A bench drying cabinet stands on a frame of bars. This bar runs front to back along each lower side edge. Positions count from its underside and its outer side face.

- It joins two moulded corners with flat, parallel faces 292 mm apart. They are 35 mm square, with the lower outer edge rounded to 15 mm.
- Each corner pushes a cross of ribs 12 mm into the bar. The cross spans 1.5 to 26.5 mm from both faces, with its arms centred at 19 mm.
- A 3.5 mm tapping screw from each corner enters 15 mm deep, 29.5 mm from both faces.
- The floor enters from the inner side, centred 21.5 mm up. The side panel enters from above, centred 21.5 mm in. Their rubber edges are 5.6 mm over the ribs, reach in 6.8 mm and need 0.3 mm squeeze per rib.
- Foot plates are screwed underneath with 3.5 mm screws, 24 mm from the side face and 104 mm either side of mid-length. A foot presses its plate upward with up to 113 N.
- Wiped with mild detergent.
- 4,000 a year.

Two grooves and a screw seat run the whole length, so I extrude the bar in 6063, saw it to 292 mm and anodise it. The ends are square because the corner faces are parallel.

The section is a 35 mm hollow with 1.5 mm walls. The corner's ribs bear on the outer walls and on the backs of the grooves. Each groove is 5 mm wide, which squeezes both seal ribs by 0.3 mm, and 7 mm deep, which leaves 0.2 mm behind the rubber.

The inner corner is solid, 9.5 mm square, and holds a 2.8 mm port for the end screws. A 1.6 mm slit opens the port into the hollow, so the die needs only one core. A closed port would need a thin core pin of its own.

Two 2.8 mm holes in the underside take the foot plate screws, which cut their thread in the wall. The foot's 113 N presses the plate against the bar, so these screws don't carry it; they keep the plate on when the cabinet is lifted.

The model, in OpenSCAD:

```openscad
// Bottom rail.

$fn = 96;

SIZE = 400;
DEPTH = 362;
FRAME = 35;
EDGE_R = 15;
HALF = SIZE / 2;
SPAN = DEPTH - 2 * FRAME;
WALL = 1.5;
GROOVE_W = 5;
GROOVE_DEEP = 7;
SIDE_GROOVE = 21.5;
PORT_AT = 29.5;
PILOT = 2.8;
CELL = FRAME - GROOVE_DEEP - WALL;
FOOT_SCREWS = [[104, 176], [160, 122]];
eps = 0.01;

module rect(x0, y0, x1, y1) {
    translate([x0, y0]) square([x1 - x0, y1 - y0]);
}

// A drilled hole along +z with a 118 degree point.
module bore(d, depth) {
    tip = depth + d / 2 / tan(59);
    rotate_extrude()
        polygon([[0, -eps], [d / 2, -eps], [d / 2, depth], [0, tip]]);
}

// A rectangle with one corner of its lower edge rounded.
module nosed(x0, y0, x1, y1, r) {
    hull() {
        translate([x0 + r, y0 + r]) circle(r);
        rect(x0 + r, y0, x1, y1);
        rect(x0, y0 + r, x1, y1);
    }
}

// Both panel grooves, widened on every side by grow.
module grooves(grow) {
    low = FRAME - GROOVE_DEEP - grow;
    high = FRAME + grow + eps;
    near = SIDE_GROOVE - GROOVE_W / 2 - grow;
    far = SIDE_GROOVE + GROOVE_W / 2 + grow;
    rect(low, near, high, far);
    rect(near, low, far, high);
}

module hollow_section() {
    difference() {
        nosed(0, 0, FRAME, FRAME, EDGE_R);
        difference() {
            nosed(WALL, WALL, FRAME - WALL, FRAME - WALL, EDGE_R - WALL);
            grooves(WALL);
        }
        grooves(0);
    }
}

// Rounded edge, two panel grooves and a screw port in the inner corner.
module side_section() {
    difference() {
        union() {
            hollow_section();
            rect(CELL - 1, CELL - 1, FRAME, FRAME);
        }
        translate([PORT_AT, PORT_AT]) rotate(225) {
            circle(d = PILOT);
            rect(0, -0.8, 8, 0.8);
        }
    }
}

difference() {
    linear_extrude(SPAN, center = true) side_section();
    for (s = [-1, 1])
        translate([HALF - FOOT_SCREWS[0][1], 0, s * FOOT_SCREWS[0][0]])
            rotate([-90, 0, 0]) bore(PILOT, 4);
}
```
